- A fixed axle for a smooth belt idler on the inside of an end plate.
- Datum: the plate's inner face. The plate is 4 mm thick, with a 4.5 mm hole on the stud's axis, and is reached from outside.
- The belt's middle runs 11 mm from that face.
- Idler: 9 mm wide, ball bearings inside; inner ring 5 mm bore and 6.6 mm outside. Only that ring may be clamped.
- The idler must come off from the inner side without loosening the stud.
- A sliding key passes 6.6 mm from the axis, close to the plate.
- Load: up to 44 N across the axis, with 22 N in each run of the belt.
- Indoors. 4,000 a year.

The idler is 9 mm wide and its middle belongs at 11 mm, so its ring must start 6.5 mm from the plate. An 8 mm collar of that length sets it there and stays 2.6 mm from the passing key. A 0.8 mm chamfer narrows the collar's face to 6.4 mm, so it touches only the inner ring.

The journal is 4.98 mm across and 8.8 mm long. That is 0.2 mm shorter than the ring, so a screw in its M3 end clamps the ring instead of bottoming on the stud. The foot is tapped M4 for a screw from outside the plate.

The two drillings meet in the middle. The weakest section, at the shoulder, is a tube of 4.98 by 3.3 mm: 44 N x 4.5 mm makes about 20 MPa, little for steel. Free-cutting steel is turned and tapped from bar, then blackened against rust.

The model, in build123d:

```python
"""Idler stud."""

from build123d import *

PULLEY_FACE = 9
SHAFT_D = 5
FRAME_IN = 117
ROLLER_BELT_X = -106
X, Y, Z = Vector(1, 0, 0), Vector(0, 1, 0), Vector(0, 0, 1)


def facing(point, way, across=None):
    """A place at point whose z points along way."""
    return Plane(point, across or (Y if abs(way.X) > 0.5 else X), way).location


def turned(points):
    """Revolves a half section of (radius, z) points about z."""
    with BuildSketch(Plane.XZ) as section:
        Polygon(*points, align=None)
    return revolve(section.sketch, Axis.Z, mode=Mode.PRIVATE)


THREAD_PITCH = {1.6: 0.35, 2: 0.4, 2.5: 0.45, 3: 0.5, 4: 0.7, 5: 0.8, 9: 0.5, 12: 1}


def drill_depth(d, depth):
    """How deep the tap drill goes for a thread of that depth."""
    return round(depth + 3 * THREAD_PITCH[d], 1)


def tapped_hole(d, depth):
    """A blind thread that goes down from z = 0, with its tap drill's hole and point."""
    core, deep = (d - THREAD_PITCH[d]) / 2, drill_depth(d, depth)
    return turned([(0, 0), (d / 2, 0), (d / 2, -depth), (core, -depth), (core, -deep), (0, -deep - 0.6 * core)])


def solid_of(profile):
    """The solid of a turned profile of (radius, z) points."""
    return turned([(0, profile[0][1]), *profile, (0, profile[-1][1])])


STUD_D, STUD_TAPS, STUD_COLLAR = 8, (6, 6), FRAME_IN + ROLLER_BELT_X - PULLEY_FACE / 2
STUD_L = STUD_COLLAR + PULLEY_FACE - 0.2


def stud_profile(foot=0):
    r, journal = STUD_D / 2, SHAFT_D / 2 - 0.01
    return [(journal - 0.2, STUD_L), (journal, STUD_L - 0.2), (journal, STUD_COLLAR), (r - 0.8, STUD_COLLAR), (r, STUD_COLLAR - 0.8), (r, 0.3 - foot), (r - 0.3, -foot)]


foot = 0

with BuildPart() as stud:
    add(solid_of(stud_profile(foot)))
    with Locations(facing((0, 0, -foot), -Z)):
        add(tapped_hole(4, STUD_TAPS[0] + foot), mode=Mode.SUBTRACT)
    with Locations((0, 0, STUD_L)):
        add(tapped_hole(3, STUD_TAPS[1]), mode=Mode.SUBTRACT)

result = stud.part
```
